The rotor core of an eight-pole motor is two packs, each 50 mm long, that carry the magnets' flux and pass 18 N m of reversing torque to the shaft. About the shaft's axis, the seat is 32 r6 with a keyway 5 mm wide and 2.5 mm deep. Eight magnets per pack, each covering 42 degrees with an inner radius of 30 mm and edges 1.3 mm thick, are bonded on and need locating. The two packs' magnets must be offset by 7.5 degrees, though both packs use this one part. The rings at the packs' ends have 5 mm holes on a 25 mm radius, every 45 degrees. At 100 sheets a pack, the yearly need is 1.2 million.

At 1.2 million a year this is work for a progressive die, in 0.5 mm M400-50A. The bore is pierced at one station and the outline blanked at a later one, so the magnets' seat runs only as true to the shaft as the die's pilots locate the strip.

The body is 60 mm across. Eight ribs, 1.3 mm wide and 1 mm high, fill the 1.6 mm gaps between magnets and stay below their edges.

The tongue in the bore is 4.94 mm wide and stands 3.75 degrees off the middle of a pole. Turning a pack over puts the offset on the other side, which gives the 7.5 degrees.

Four half-sheared pegs, 3 mm wide and 0.3 mm high, press into the next sheet and hold the pack together. Those of the last sheet lie in the end rings' holes.

The 32 mm bore is shrunk on the seat, so torque normally passes without play. At the loosest limits little interference is left, and the tongue takes over.

CAD program (CadQuery, mm):

```python
"""Rotor lamination. The tongue stands half the skew off a pole's middle, so the rear pack is the front one turned over.
Each sheet's pegs are pressed into the pits of the next; those of a pack's last sheet lie in the balance ring's holes."""

import math
import cadquery as cq

CORE_SEAT = 32
CORE_KEYWAY = (5, 2.5)
PRESS = 0.02
SHEET_T = 0.5
POLES = 8
CORE_D, SKEW = 60, 7.5
INTERLOCK = (3, 0.3)  # half-sheared pegs: diameter, height
RIB = (1.3, 1)
RING_HOLE_R = 25


def polar(r, angle):
    return r * math.cos(math.radians(angle)), r * math.sin(math.radians(angle))


RING_HOLES = [polar(RING_HOLE_R, k * 45) for k in range(8)]
INTERLOCKS = RING_HOLES[1::2]

peg_d, peg_h = INTERLOCK

ribs = (
    cq.Workplane("XY")
    .polarArray(CORE_D / 2, 180 / POLES + SKEW / 2, 360, POLES)
    .rect(2 * RIB[1], RIB[0])
    .extrude(SHEET_T)
    .edges("|Z")
    .fillet(0.3)
)
tongue = (
    cq.Workplane("XY")
    .center(0, CORE_SEAT / 2)
    .rect(CORE_KEYWAY[0] - 0.06, 2 * (CORE_KEYWAY[1] - 0.3))
    .extrude(SHEET_T)
    .edges("|Z")
    .fillet(0.5)
)
pegs = (
    cq.Workplane("XY")
    .workplane(offset=SHEET_T)
    .pushPoints(INTERLOCKS)
    .circle((peg_d + PRESS) / 2)
    .extrude(peg_h)
)
pits = cq.Workplane("XY").pushPoints(INTERLOCKS).circle(peg_d / 2).extrude(peg_h)

result = (
    cq.Workplane("XY")
    .circle(CORE_D / 2)
    .circle(CORE_SEAT / 2)
    .extrude(SHEET_T)
    .union(ribs)
    .union(tongue)
    .union(pegs)
    .cut(pits)
)
```
